A rack pinion slides onto a keyed gearbox shaft, 32 mm in diameter, and must be clamped against the shaft's shoulder. No pressing force may pass through the gearbox.

The shaft ends 8 mm inside the pinion's 32 mm bore and has an M12 centre thread. The keyway reaches 19.3 mm from the axis. Beyond the pinion's end face there are only 7 mm to a fixed steel wall, and everything here rotates. The helical teeth push along the shaft with up to 3.5 kN, in either direction.

Please design the clamping piece. Six per machine, 36 a year.

With 7 mm to the wall, a normal screw head won't fit. The piece is therefore a thick washer, countersunk for an M12, with a rim of only 5 mm. The head sits flush, and 2 mm stay free.

A spigot of 31.6 mm enters the bore and centres the washer. It is 7 mm long, 1 mm short of the shaft's end, so the screw's whole force goes into the pinion and none is lost on the shaft. The 44 mm rim covers the keyway and bears on solid metal outside it.

The screw presses the cone hard and bends the rim, so I take quenched and tempered 42CrMo4. The washer is turned from bar, and the countersink is cut in a second chucking.

The model, in OpenSCAD:

```openscad
// End washer.

$fn = 96;

CLEAR_12 = 13.5;
COUNTERSINK = 27;
LEAD_IN = 0.5;
MOTOR_SHAFT = 32;

diameter = 44;
rim = 5;
depth = 7;
spigot = MOTOR_SHAFT - 0.4;
cone = (COUNTERSINK - CLEAR_12) / 2;

// (diameter, z) revolved about z.
module turned(profile) {
    rotate_extrude()
        polygon([for (p = profile) [p[0] / 2, p[1]]]);
}

module end_washer() {
    // bears on the pinion and stays 1 clear of the shaft's end
    turned([
        [COUNTERSINK, -rim],
        [diameter - 2 * LEAD_IN, -rim],
        [diameter, LEAD_IN - rim],
        [diameter, 0],
        [spigot, 0],
        [spigot, depth - LEAD_IN],
        [spigot - 2 * LEAD_IN, depth],
        [CLEAR_12, depth],
        [CLEAR_12, cone - rim]
    ]);
}

end_washer();
```
